Support for the free end of a gear pin, in the nylon cover of a servo.

The pin is fixed below, 2.47 mm across with a 0.3 mm point, and doesn't turn. At stall it pushes sideways here with 330 N. The cover is lowered over it blind and must come off again for service.

Let zero be the top face of the steel gear on this pin, when it rests. The pin ends at 3.1 mm. The gear may rise by 0.2 mm and no more, because its 15.3 mm wheel reaches under a ball bearing whose lower face is at 0.4 mm, level with the nylon round the pin. The cover has room for a seat up to 3.4 mm. The bearing is 13 mm across and 11.25 mm away; leave at least 1 mm of nylon between. The seat will be moulded 0.8 % under size. Greased; 50,000 a year.

The nylon sets the diameter. With 2.4 mm of full contact, the bare pin would press on it with 56 MPa; a 6 mm bush brings that down to 23 MPa. It leaves 1.75 mm to the bearing, well over the minimum.

The bush starts at 0.2 mm and is 3.1 mm high, so it stands 0.2 mm proud of the nylon. A rising gear then meets brass, and its wheel stays 0.2 mm away from the bearing.

The pin has to slide in and out, so the bore is reamed to 2.48 mm, only 0.01 mm over it. More would let the gear lean under load. Both edges of the bore are broken to help the pin find its way, and the outside has 0.2 mm chamfers at both ends, so the bush can be pressed in either way up.

It is turned from C360 bar. Its press fit holds it in the cover when the pin is drawn out.

CAD program (build123d, mm):

```python
"""Middle bush, from its lower end: z = 0 here is 0.2 mm in the brief."""

from build123d import *

MIDDLE_BORE = 2.5
PIN_PLAY = 0.03
BORE_BREAK = 0.1
MIDDLE_PIN_D = MIDDLE_BORE - PIN_PLAY
MIDDLE_BUSH_D = 6
BUSH_H = 3.1
BUSH_PLAY = 0.01
BUSH_CHAMFER = 0.2


def bore(d, start, end):
    """A reamed hole with both its edges broken."""
    r, mouth = d / 2, d / 2 + BORE_BREAK
    with BuildPart() as hole:
        with BuildSketch(Plane.XZ):
            Polygon((0, start), (mouth, start), (r, start + BORE_BREAK), (r, end - BORE_BREAK), (mouth, end), (0, end), align=None)
        revolve(axis=Axis.Z)
    return hole.part


def pin(d, length, end=0.15):
    with BuildPart() as part:
        with BuildSketch():
            Circle(d / 2)
        extrude(amount=length)
        chamfer(part.edges().filter_by(GeomType.CIRCLE), end)
    return part.part


d = MIDDLE_BUSH_D
pin_d = MIDDLE_PIN_D

with BuildPart() as bush:
    add(pin(d, BUSH_H, BUSH_CHAMFER))
    add(bore(pin_d + BUSH_PLAY, 0, BUSH_H), mode=Mode.SUBTRACT)

result = bush.part
```
